Staff open this lid to empty a robot's dirty-water tank, often with gloves on. The tank's mouth is 240 x 84 mm with 25 mm corners; the origin is its centre, on the tank's top face. A foam gasket, 249 x 93 mm outside, 4 mm wide and 4.8 mm thick, lies round the mouth and seals when squeezed by 25 to 35%. The tank slides in along y under a flat ceiling at z 7, which is all that can hold the lid down, since there is no latch. The ceiling's edge, where the lid enters, is rounded to 4.5 mm. Inside the tank a valve's top lies at z −16. In use the tank is under up to 20 kPa of vacuum, which pulls the lid down with about 400 N. Dirty water and mild cleaner touch it. We make 2,000 robots a year, with one lid each.

With no latch, the ceiling has to do the clamping. Two skids on the lid's ends, at x ±122, just reach z 7 when the gasket is squeezed to 3.4 mm, which is 29%. They are 1.1 mm high, and their ends slope at about 7 degrees. On the free gasket the flange's top stands at z 7.3, so the ceiling's rounded edge first presses the flange down by 0.3 mm; then the skids' slopes take over, and the tank slides in without catching.

The lid is an ABS moulding with 2.5 mm walls and a 4 mm floor. A flange of 254 x 98 mm covers the gasket, and a hollow plug with 0.5 mm of play all round centres it in the mouth. The plug reaches z −12.6, which leaves 3.4 mm above the valve without vacuum.

Under vacuum the plug's floor, 78 mm wide, bends like a strip between its side walls: 0.02 x 78² / 8 = 15 N mm per mm. A floor of 2.5 mm would carry that, at about 15 MPa, but it would sag by at least 5 x 0.02 x 78⁴ / (384 x 2200 x 1.3) = 3.4 mm, and the 400 N, which are 160 kPa on the gasket's 2,500 mm², would flatten the soft foam well past 35%. The lid would sink onto the valve. So the flange has a rim 2 mm wide and 3.1 mm deep, 0.5 mm outside the gasket, which lands on the tank after 0.3 mm and ends the squeeze at 35%.

The side walls hang 7 mm inside this rim and lean in under the load, so the strip really spans the 94 mm between the rim's long sides. The floor is therefore 4 mm thick. It bears 0.02 x 94² / 8 = 22 N mm per mm at about 8 MPa, and sags by 5 x 0.02 x 94⁴ / (384 x 2200 x 5.3) = 1.7 mm. That leaves 1.4 mm above the valve at full vacuum, where a floor of 3.5 mm would leave only 0.5 mm.

The hollow is also the grip. A bar 120 mm long stands in its middle, 1 mm below the flange's top, with about 37 mm on each side for gloved fingers.

CAD program (CadQuery, mm):

```python
"""Tank lid. z = 0 is the flange's underside, which lies 3.4 mm above the tank's top face when the gasket is squeezed."""

import math
import cadquery as cq

SIDES = (1, -1)
THIN = 2.5
WAIST_TOP = 430
HEAD_LOW = 437
MOUTH_W = 240
MOUTH_H = 84
TANK_LID_Z = WAIST_TOP + 3.4
DISH = 16
FLOOR = 4  # at 20 kPa it sags by 1.7, and stays clear of the valve
HOLLOW = DISH + THIN - FLOOR  # its depth from the flange's top
RIM = 3.1  # it lands on the tank before the vacuum flattens the gasket


def tan(degrees):
    return math.tan(math.radians(degrees))


def pad(w, h, r, height, draft=1.0):
    """A drafted block with round corners, w x h at z = 0; a negative height points down."""
    less = abs(height) * tan(draft)
    base = cq.Sketch().rect(w, h).vertices().fillet(r)
    end = cq.Sketch().rect(w - 2 * less, h - 2 * less).vertices().fillet(r - less)
    return (
        cq.Workplane("XY")
        .placeSketch(base, end.moved(cq.Location(cq.Vector(0, 0, height))))
        .loft(ruled=True)
    )


def rib(length, root, height, draft=0.6):
    """A drafted rib along x; a negative height points down."""
    less = abs(height) * tan(draft)
    return (
        cq.Workplane("XY")
        .rect(length, root)
        .workplane(offset=height)
        .rect(length - 2 * less, root - 2 * less)
        .loft(ruled=True)
    )


lid = (
    pad(MOUTH_W + 14, MOUTH_H + 14, 32, THIN)
    .union(pad(MOUTH_W + 14, MOUTH_H + 14, 32, -RIM))  # stop rim, outside the gasket
    .cut(pad(MOUTH_W + 10, MOUTH_H + 10, 30, -RIM, -1))
    .union(pad(MOUTH_W - 1, MOUTH_H - 1, 24.5, -DISH, 2))
    .cut(pad(MOUTH_W - 6, MOUTH_H - 6, 22, -HOLLOW, 2).translate((0, 0, THIN)))
    .union(rib(120, THIN, HOLLOW - 1).translate((0, 0, THIN - HOLLOW)))  # finger bar
)

for s in SIDES:  # skids: the ceiling presses them down as the tank slides in
    skid = (
        cq.Workplane("XY", origin=(s * (MOUTH_W / 2 + 2), 0, THIN))
        .rect(5, 46)
        .workplane(offset=HEAD_LOW - TANK_LID_Z - THIN)
        .rect(4, 28)
        .loft(ruled=True)
    )
    lid = lid.union(skid)

result = lid
```
